This is the turning column of a robot arm, which carries the shoulder joint and surrounds the motor that turns it; sizes are from its underside and turning axis. Below, it sits on a housing with a 224 mm spigot and eight M10 screws on a 272 mm circle, whose motor, 150 mm square and 245 tall, starts 8 mm up and must lift out from above; the shoulder axis lies 281 mm up and 260 forward, with a reducer (230 mm case, twelve M10 on 210) seated 20 mm to one side and a motor plate (184 mm spigot, eight M6) 74 mm to the other; fifteen leads rise through a 56 mm hole 180 mm behind the axis, and a zeroing gauge points down 243 mm out. The column also carries two hose holders (M8), three earth screws (M5), a cable clamp underneath (M8), a second zeroing gauge that sits 132 mm above the shoulder axis and points at the link, and a fork-lift pocket (two M12). The shoulder brings 3.1 kN m at peak, and in a crash the link's lug, sweeping 119 to 165 mm from the shoulder axis, is caught by a rubber block with 48 kN; coolant mist is about, and 1,000 are needed a year.

The column is a hollow body with faces on several sides, and it swings with the arm, so I cast it in sand from A356, age it to T6 and mill it from four sides. One core forms the room round the motor, with its well open to the top; a second forms the shoulder bore. Beside the motor the walls are about 13 mm.

The foot is a disc of 524 mm, wide enough to seat the gauge at 243 mm. A domed hood at the rear covers the harness hole and turns the leads toward the motor.

The shoulder is a ring of 254 mm that leaves about 11 mm round the reducer's bore. Beside it stand two cast lugs, each backing a rubber block. A lug is 46 mm wide, 45 thick at mid-radius and 47 high: 48 kN × 23.5 mm bends its root with about 73 MPa. A small hole in the front lets the core sand out.

The part in build123d (millimetres):

```python
"""Column. The turning axis is x = y = 0 and the front lies toward -x; z counts from the mounting face of the robot's base, so the column's underside is at z = 394."""

import math
from bisect import bisect
from collections import namedtuple
from functools import cache
from itertools import accumulate
from build123d import *

SHOULDER_OUT = 260
SHOULDER_UP = 675
POSE = {"a1": 36, "a2": -71, "a3": 74, "a4": 0, "a5": 87, "a6": -35}
LIMITS = {"a1": (-185, 185), "a2": (-155, 35), "a3": (-130, 154), "a4": (-350, 350), "a5": (-130, 130), "a6": (-350, 350)}
CENTRE = (0, 0)
SHOULDER = (-SHOULDER_OUT, SHOULDER_UP)
DRAFT, STOCK, LEAD = math.tan(math.radians(1.5)), 3, 0.5  # castings' slope and machining stock; lead-in chamfer
PITCH = {3: 0.5, 4: 0.7, 5: 0.8, 6: 1, 8: 1.25, 10: 1.5, 12: 1.75, 16: 2, 20: 2.5}
TIP = math.tan(math.radians(20))
JIG_TIP = 0.3
WAYS = {"+X": (1, 0, 0), "-X": (-1, 0, 0), "+Y": (0, 1, 0), "-Y": (0, -1, 0), "+Z": (0, 0, 1), "-Z": (0, 0, -1)}
Seat = namedtuple("Seat", "way at d top floor cored fit", defaults=(0, False))
Flat = namedtuple("Flat", "way at size top floor turn", defaults=(0,))
Holes = namedtuple("Holes", "way points d top depth kind through sink pitch", defaults=("drill", True, None, None))
BackFace = namedtuple("BackFace", "way at d rim top floor")
Round = namedtuple("Round", "way at d top floor angles", defaults=((0, 360),))  # an outside diameter, or an arc of one
FLAT_R, ROUND_ROOM = 6, 20.2  # corners of a milled flat; the cutter's way beside a milled round


def point(way, at, level):
    return Vector({"X": (level, *at), "Y": (at[0], level, at[1]), "Z": (*at, level)}[way[-1]])


def spot(way, at=CENTRE, level=0, turn=0):
    """A place whose z points along way."""
    return Location(Plane(point(way, at, level), WAYS["+Y" if way[1] == "X" else "+X"], WAYS[way])) * Rot(0, 0, turn)


def polar(r, angle, at=CENTRE):
    return at[0] + r * math.cos(math.radians(angle)), at[1] + r * math.sin(math.radians(angle))


def circle(pcd, count, at=CENTRE, start=None):
    """A bolt circle; it straddles the first axis unless start is given."""
    return [polar(pcd / 2, (180 / count if start is None else start) + 360 * k / count, at) for k in range(count)]


def corners(a, b, at=CENTRE):
    return [(at[0] + i * a, at[1] + k * b) for i, k in ((1, -1), (1, 1), (-1, 1), (-1, -1))]


def oblong(a, b, r, at=CENTRE):
    return [(*p, r) for p in corners(a / 2 - r, b / 2 - r, at)]


def tapped(way, points, d, top, depth, through=False, pitch=None):
    return Holes(way, points, d, top, depth, "tap", through, None, pitch or PITCH[d])


def reamed(way, points, d, top, depth, through=False):
    return Holes(way, points, d, top, depth, "ream", through)


def drill_of(holes):
    """The drill's diameter, and how deep its full diameter goes."""
    if holes.kind == "tap":
        return round(holes.d - holes.pitch + 0.001, 1), holes.depth + (0.5 if holes.through else 2 * holes.pitch)
    if holes.kind in ("ream", "jig ream"):
        return round(holes.d - 0.2, 1), holes.depth + (holes.kind == "ream")
    return holes.d, holes.depth + 0.5 * holes.through


def revolved(profile, axis="Z", at=CENTRE, rounds=()):
    """A body of revolution from (diameter, level) corners; rounds: (corner's number, radius)."""
    spots = [point(axis, (at[0] + d / 2, at[1]), level) for d, level in profile]
    face = Face(Wire.make_polygon(spots))
    for k, r in rounds:
        face = face.fillet_2d(r, [face.vertices().sort_by_distance(spots[k])[0]])
    return Solid.revolve(face, 360, Axis(point(axis, at, 0), WAYS["+" + axis[-1]]))


def rod(d, start, end, axis="Z", at=CENTRE, bore=0):
    return revolved([(bore, start), (d, start), (d, end), (bore, end)], axis, at)


def hull(circles, axis="Z", level=0, less=0):
    """The outline round circles (a, b, radius), listed anticlockwise."""
    rings = [(a, b, r - less) for a, b, r in circles]
    pairs = list(zip(rings, rings[1:] + rings[:1]))
    leave = [math.degrees(math.atan2(q[1] - p[1], q[0] - p[0]) - math.acos((p[2] - q[2]) / math.dist(p[:2], q[:2]))) for p, q in pairs]

    def on(ring, angle):
        return point(axis, polar(ring[2], angle, ring[:2]), level)

    edges = []
    for k, (ring, following) in enumerate(pairs):
        middle = leave[k - 1] + (leave[k] - leave[k - 1]) % 360 / 2
        edges.append(Edge.make_three_point_arc(on(ring, leave[k - 1]), on(ring, middle), on(ring, leave[k])))
        edges.append(Edge.make_line(on(ring, leave[k]), on(following, leave[k])))
    return Wire(edges)


def plate(circles, start, end, axis="Z"):
    return Solid.extrude(Face(hull(circles, axis, start)), point(axis, CENTRE, end - start))


def pad(circles, base, top, axis="Z", edge=0):
    """A cast pad that narrows from base to top, with a rounded edge."""
    solid = Solid.make_loft([hull(circles, axis, base), hull(circles, axis, top, DRAFT * abs(top - base))], ruled=True)
    rim = [e for e in solid.edges() if abs(e.center().dot(point(axis, CENTRE, 1)) - top) < 1e-4]
    return solid.fillet(edge, rim) if edge else solid


def boss(d, base, top, axis="Y", at=CENTRE, edge=2):
    return revolved([(0, base), (d + 2 * DRAFT * abs(top - base), base), (d, top), (0, top)], axis, at, [(2, edge)])


def sector(inner, outer, angles, base, top, axis="Z", at=CENTRE, true=None):
    """A piece of a ring with rounded corners; it has these sizes at top, or at the level true, and widens toward base."""
    def outline(level, more):
        def arc(r):
            wider = math.degrees(more / r)
            return [point(axis, polar(r, a, at), level) for a in (min(angles) - wider, sum(angles) / 2, max(angles) + wider)]

        near, far = arc(inner - more), arc(outer + more)
        face = Face(Wire([Edge.make_three_point_arc(*far), Edge.make_line(far[2], near[2]), Edge.make_three_point_arc(*near[::-1]), Edge.make_line(near[0], far[0])]))
        return face.fillet_2d(3 + more, face.vertices()).outer_wire()

    less = 0 if true is None else DRAFT * abs(top - true)
    return Solid.make_loft([outline(base, DRAFT * abs(top - base) - less), outline(top, -less)], ruled=True)


def barrel(d, near, far, at, edge):
    """A joint's cast drum about y, widest on the parting y = 0."""
    return revolved([(0, near), (d + 2 * DRAFT * near, near), (d, 0), (d - 2 * DRAFT * far, far), (0, far)], "Y", at, [(1, edge), (3, 2)])


def blended(body, other, radius):
    """Two cast bodies as one, with a fillet where they meet."""
    both = body.fuse(other).solids()[0]
    return both.fillet(radius, [e for e in both.edges() if all(s.shell().distance_to(e @ 0.5) < 0.02 for s in (body, other))])


def removed(cut):
    """What a machined feature takes away."""
    if isinstance(cut, Holes):
        drill, deep = drill_of(cut)
        wide = cut.depth + 0.5 * cut.through
        profile = [(cut.sink[0], 2), (cut.sink[0], -cut.sink[1]), (cut.d, -cut.sink[1])] if cut.sink else [(cut.d, 2)]
        profile += [(cut.d, -wide), (drill, -wide), (drill, -deep), (0, -deep - (JIG_TIP if cut.kind in ("notch", "jig ream", "jig drill") else TIP) * drill)]
        hole = revolved([(0, 2), *dict.fromkeys(profile)])
        return [spot(cut.way, p, cut.top) * hole for p in cut.points]
    deep = abs(cut.top - cut.floor)
    if isinstance(cut, Flat):
        return [spot(cut.way, cut.at, cut.floor, cut.turn) * plate(oblong(*cut.size, FLAT_R), 0, deep + 1)]
    if isinstance(cut, BackFace):
        return [rod(cut.rim + 10, cut.top, cut.floor, cut.way, cut.at, cut.d)]
    if isinstance(cut, Round):
        way = Face(Wire.make_polygon([(cut.d / 2 + r, 0, z) for r, z in ((0, 0), (ROUND_ROOM, 0), (ROUND_ROOM, deep + 1), (0, deep + 1))]))
        return [spot(cut.way, cut.at, cut.floor, min(cut.angles)) * Solid.revolve(way, max(cut.angles) - min(cut.angles), Axis.Z)]
    mouth = [(cut.d + 2 * LEAD, deep + 1), (cut.d + 2 * LEAD, deep), (cut.d, deep - LEAD)] if cut.fit else [(cut.d, deep + 1)]
    return [spot(cut.way, cut.at, cut.floor) * revolved([(0, deep + 1), *mouth, (cut.d, 0), (0, 0)])]


def machine(cuts):
    for cut in cuts:
        add(removed(cut), mode=Mode.SUBTRACT, clean=False)


def section(x, y0, y1, z0, z1, n, mid, slope, wedge):
    """A cast outline across x, from y0 to y1 on the parting mid and from z0 to z1 high; n: 2 an ellipse, 6 nearly square.
    wedge (from y, to y, share above, share below) makes it slimmer toward y0."""
    y, half, edges, count = (y0 + y1) / 2, (y1 - y0) / 2, [], 24 if wedge else 12
    for side, high in enumerate((z1 - mid, z0 - mid)):
        lean, fine = min(slope * abs(high), 0.6 * half), []
        for k in range(401):
            t = k * math.pi / 400
            rise = math.sin(t) ** (2 / n) if 0 < k < 400 else 0
            across = y + (half - lean * rise) * math.copysign(abs(math.cos(t)) ** (2 / n), math.cos(t))
            if wedge:
                s = min(max((across - wedge[0]) / (wedge[1] - wedge[0]), 0), 1)
                rise *= wedge[2 + side] + (1 - wedge[2 + side]) * s * s * (3 - 2 * s)
            fine.append(Vector(x, across, mid + high * rise))
        run = [0, *accumulate((b - a).length for a, b in zip(fine, fine[1:]))]
        spots = [(bisect(run, run[-1] * k / count) - 1, run[-1] * k / count) for k in range(1, count)]
        points = [fine[0], *(fine[i] + (fine[i + 1] - fine[i]) * ((s - run[i]) / (run[i + 1] - run[i])) for i, s in spots), fine[-1]]
        ways = [Vector(0, -lean, way * high).normalized() * (run[-1] / count) for way in (1, -1)]
        edges.append(Edge.make_spline(points, ways, parameters=list(range(count + 1)), scale=False))
    return Wire(edges)


def even(rows, count):
    """Rows at even steps, on curves that pass through the given ones and never overshoot them."""
    steps = [math.hypot(b[0] - a[0], max(abs(v - u) for u, v in zip(a[1:5], b[1:5]))) for a, b in zip(rows, rows[1:])]
    rates = [[(v - u) / h for u, v in zip(a, b)] for a, b, h in zip(rows, rows[1:], steps)]
    slopes = [rates[0], *([2 * p * q / (p + q) if p * q > 0 else 0 for p, q in zip(a, b)] for a, b in zip(rates, rates[1:])), rates[-1]]
    out = []
    for i in range(count):
        s, k = i * sum(steps) / (count - 1), 0
        while k < len(steps) - 1 and s > steps[k]:
            s, k = s - steps[k], k + 1
        t, h = s / steps[k], steps[k]
        out.append([(1 + 2 * t) * (1 - t) ** 2 * a + t * (1 - t) ** 2 * h * p + t * t * (3 - 2 * t) * b + t * t * (t - 1) * h * q
                    for a, b, p, q in zip(rows[k], rows[k + 1], slopes[k], slopes[k + 1])])
    return out


def skin(rows, axis, count=24, wedge=None):
    """A smooth casting along axis X or Z, parted across y, through rows (along, from, to, y from, y to, n, parting)."""
    plane = Plane.XZ if axis == "X" else Plane((0, 0, 0), WAYS["+Z"], WAYS["+Y"])
    rows = even(rows, count)
    near = [(rows[max(k - 1, 0)], rows[min(k + 1, count - 1)]) for k in range(count)]
    steep = [min(math.hypot(1, max(abs(b[1] - a[1]), abs(b[2] - a[2])) / (b[0] - a[0])), 4) for a, b in near]
    return Solid.make_loft([plane * section(*row, DRAFT * s, wedge) for row, s in zip(rows, steep)])


CORD = 3
Cyclo = namedtuple("Cyclo", "name od length pcd screw grip bore hub out_pcd out_screw post pin throw race reach kg rating")
MAIN_GEAR = Cyclo("Main reducer", 230, 80, 210, 10, 42, 186, 156, 116, 16, 26, 2.6, 0.45, 16, 51, 19, "1500 N m")
CASE_SCREWS = 12
DOWEL = 8
HARNESS_HOLE = 56
GAUGE_L = 60
GAUGE_W = 16
GAUGE_PITCH = 46
GAUGE_D = 10
PROBE_ROOM = 28  # kept free in front of the gauges of A2 and A3, for the probe that screws in
Stop = namedtuple("Stop", "inner outer span lug floor top")  # radii; degrees of the block and of the lug behind it; the levels between which they stand
SHOULDER_STOP = Stop(119, 165, 40, 18, 53, 100)
OVERRUN = 1
SHELF = 0.38


def buffer_screw(s, back, side, at=CENTRE):
    """back: the angle of the block's back; side: 1 if the block runs anticlockwise from there."""
    return polar((s.inner + s.outer) / 2, back + side * 0.25 * s.span, at)


def gauge_seat(way, at, top, floor, turn=0, port=0):
    """The flat and threads under a gauge holder, and the port for its cartridge."""
    flip = -1 if way in ("+Y", "-X", "-Z") else 1
    cuts = [Flat(way, at, (GAUGE_L + 6, GAUGE_W + 6), top, floor, turn), tapped(way, circle(GAUGE_PITCH, 2, at, flip * turn), 4, floor, 7.5)]
    return cuts + [Holes(way, [at], GAUGE_D + 0.5, floor, port)] * bool(port)


BASE_TOP = 207
LOOP_R = 165
LOOP_TO = 62
DISC_GAUGE = polar(243, -22)  # A1's gauge, on the column; its notch lies on top of the connector box
COLUMN_Z, DISC_D, HOUSING_PILOT, HOUSING_SCREWS = 394, 524, 224, circle(272, 8, start=POSE["a1"] + 8.5)
GEAR1_Z, MOTOR_GAP = BASE_TOP + MAIN_GEAR.length, 115
MOTOR1_Z = GEAR1_Z + MOTOR_GAP
HOUSING_DOWEL = polar(136, 112)
RING_D, RING_NEAR, RING_FAR, LINK_Y = 254, -88, 50, 100
GEAR2_Y = LINK_Y - MAIN_GEAR.length
PLATE_D = 222
PLATE_Y = -74
PLATE_PILOT = 184
PLATE_SCREWS = [polar(101, a) for a in (0, 78, 90, 102, 180, 258, 270, 282)]
COLUMN_ROWS = [(400, -200, 196, -126, 126, 4, 0), (440, -238, 184, -125, 125, 4.5, 0), (500, -308, 130, -124, 124, 5, 0), (555, -355, 42, -123, 123, 5.5, 0),
               (600, -376, -22, -122, 122, 6, 0), (645, -376, -84, -120, 120, 6, 0), (700, -360, -156, -116, 116, 6, 0)]
COLUMN_ROOM = [(418, -190, 170, -112, 112, 4, 0), (445, -218, 160, -112, 112, 4.5, 0), (500, -272, 106, -111, 111, 5, 0), (555, -284, 20, -110, 110, 5.5, 0),
               (622, -266, -76, -108, 108, 6, 0)]
COLUMN_WEDGE, ROOM_WEDGE = (-184, -56, 0.34, 0.66), (-172, -48, 0.26, 0.62)
WELL = [(104, -45, 22), (106, 0, 22), (104, 45, 22), (59, 59, 24), (-59, 59, 24), (-62, 0, 24), (-59, -59, 24), (59, -59, 24)]
WINDOW = [(-164, 453, 7), (-164, 507, 7), (-226, 488, 7)]
HOOD_AT, HOOD_D, HOOD_TOP = (180, 0), 128, 468
DISC_SEATS, DISC_HOLDERS, DISC_EARTHS = 406, [(0, 228), (150, 172)], [(72, 214), (-72, 214), (-120, 190)]  # the level of the seats on the disc
RING_GAUGE, RING_GAUGE_Z = (-SHOULDER_OUT, RING_FAR - 9), SHOULDER_UP + 132
LINK_LUG2 = (86, 124)  # degrees, on the link arm
BUFFERS2 = [(90 + a + face - side * (OVERRUN + SHOULDER_STOP.span), side) for a, face, side in zip(LIMITS["a2"], LINK_LUG2, (1, -1))]
FRONT_PLUG, FRONT_PLUG_X = (0, 436), -248
FORK_PAD, FORK_PAD_Y = [(24, 464), (24, 516)], -134  # for the fork-lift pocket
COLUMN_CUTS = [
    Seat("-Z", CENTRE, DISC_D + 10, COLUMN_Z - 2 * STOCK, COLUMN_Z, 150), Seat("-Z", CENTRE, HOUSING_PILOT, COLUMN_Z, MOTOR1_Z + 1, 160, True),
    tapped("-Z", HOUSING_SCREWS, 10, COLUMN_Z, 19.5), reamed("-Z", [HOUSING_DOWEL], DOWEL + 0.02, COLUMN_Z, 11), tapped("-Z", [polar(LOOP_R, LOOP_TO)], 8, COLUMN_Z, 12),
    Seat("+Y", SHOULDER, 2 * SHOULDER_STOP.inner + 2, SHOULDER_STOP.top, RING_FAR, 220),
    Seat("+Y", SHOULDER, MAIN_GEAR.od, RING_FAR, GEAR2_Y, 222, True),
    Seat("+Y", SHOULDER, 226, GEAR2_Y + STOCK, GEAR2_Y, 174), tapped("+Y", circle(MAIN_GEAR.pcd, CASE_SCREWS, SHOULDER), 10, GEAR2_Y, 21),
    tapped("+Y", [buffer_screw(SHOULDER_STOP, *b, SHOULDER) for b in BUFFERS2], 6, SHOULDER_STOP.floor, 11),
    Seat("-Y", SHOULDER, PLATE_D + 10, RING_NEAR - 12, PLATE_Y, 174), Seat("-Y", SHOULDER, PLATE_PILOT + 8, PLATE_Y, PLATE_Y + 0.8 * CORD, 174),
    Seat("-Y", SHOULDER, PLATE_PILOT, PLATE_Y + 0.8 * CORD, PLATE_Y + 8, 174, True),
    tapped("-Y", [(SHOULDER[0] + a, SHOULDER[1] + b) for a, b in PLATE_SCREWS], 6, PLATE_Y, 15),
    Flat("-Y", (24, 490), (46, 96), FORK_PAD_Y - STOCK, FORK_PAD_Y), tapped("-Y", FORK_PAD, 12, FORK_PAD_Y, 15),
    Flat("+Z", (RING_GAUGE[0], 20), (76, 78), RING_GAUGE_Z + 4, RING_GAUGE_Z), tapped("+Z", circle(GAUGE_PITCH, 2, RING_GAUGE, 0), 4, RING_GAUGE_Z, 7.5),
    Flat("+Z", (RING_GAUGE[0], 4), (PROBE_ROOM, 56), RING_GAUGE_Z, RING_GAUGE_Z + (GAUGE_W - PROBE_ROOM) / 2),
    *gauge_seat("+Z", DISC_GAUGE, DISC_SEATS + 6, DISC_SEATS, 68, 12), *[Seat("+Z", p, 40, DISC_SEATS + 6, DISC_SEATS) for p in (*DISC_HOLDERS, *DISC_EARTHS)],
    tapped("+Z", DISC_HOLDERS, 8, DISC_SEATS, 12, True), tapped("+Z", DISC_EARTHS, 5, DISC_SEATS, 12, True)]
FRONT_PLUG_HOLE = Holes("-X", [FRONT_PLUG], 12, FRONT_PLUG_X, 44)  # lets the core sand out


@cache
def column_casting():
    s, under = SHOULDER_STOP, COLUMN_Z - 2 * STOCK
    gauge_pad = oblong(GAUGE_L + 4, 24, 5, (RING_GAUGE[0], RING_GAUGE_Z - 8))
    with BuildPart() as casting:
        add(blended(skin(COLUMN_ROWS, "Z", 16, COLUMN_WEDGE), barrel(RING_D, RING_NEAR, RING_FAR + STOCK, SHOULDER, 5), 8))
        add(revolved([(0, under), (DISC_D, under), (DISC_D, 407), (390, 411), (290, 421), (0, 424)], rounds=[(2, 8), (3, 60)]))
        add(revolved([(0, 400), (HOOD_D + 6, 400), (HOOD_D - 6, HOOD_TOP - 4), (0, HOOD_TOP)], at=HOOD_AT, rounds=[(2, 44)]))
        add([pad(gauge_pad, 0, end, "Y") for end in (RING_FAR - 0.5, -12)])
        for back, side in BUFFERS2:
            add(sector(s.inner - 1, s.outer + 1, (back - side * 3, back + side * s.span), s.top, s.floor, "Y", SHOULDER), mode=Mode.SUBTRACT)  # room for the buffer
            add(sector(s.inner - 2, s.outer, (back, back - side * s.lug), s.floor - 4, s.top, "Y", SHOULDER))
        shelf = [(back + side * SHELF * s.span) % 360 for back, side in BUFFERS2]
        add([sector(s.inner - 6, s.outer + 2, shelf, 0, end, "Y", SHOULDER) for end in (s.floor, -s.floor)])
        add(pad([(*p, 19) for p in FORK_PAD], -90, FORK_PAD_Y - STOCK, "Y", 3))
        add(pad([(FORK_PAD[0][0], 408, 12), (*FORK_PAD[0], 12)], -90, FORK_PAD_Y + 2, "Y", 3))  # its rib down to the disc
        add(boss(22, -200, FRONT_PLUG_X, "X", FRONT_PLUG, 3))
    return casting.part


@cache
def column_cores():
    """The room round motor 1 with its well, window and harness way; and the shoulder bore."""
    with BuildPart() as room:
        add(skin(COLUMN_ROOM, "Z", 12, ROOM_WEDGE))
        add(rod(RING_D - 14, -130, 130, "Y", SHOULDER), mode=Mode.SUBTRACT)
        add(pad(oblong(90, 90, 16, (-144, 612)), 130, SHOULDER_STOP.floor - 12, "Y", 6), mode=Mode.SUBTRACT)  # metal under the upper buffer's lug
        add(plate(WELL, COLUMN_Z - 60, 720))
        add(revolved([(0, COLUMN_Z - 60), (HARNESS_HOLE, COLUMN_Z - 60), (HARNESS_HOLE, 419), (100, 419), (96, HOOD_TOP - 13), (0, HOOD_TOP - 11)], at=HOOD_AT, rounds=[(4, 32)]))
        add(pad(WINDOW, -50, -135, "Y"))
    return room.part, revolved([(0, -130), (172, -130), (178, 0), (178, GEAR2_Y + STOCK), (224, GEAR2_Y + STOCK), (224, RING_FAR + STOCK), (221, 100), (0, 100)], "Y", SHOULDER)


with BuildPart() as column:
    add(column_casting())
    add(column_cores(), mode=Mode.SUBTRACT)
    machine([*COLUMN_CUTS, FRONT_PLUG_HOLE])

result = column.part
```
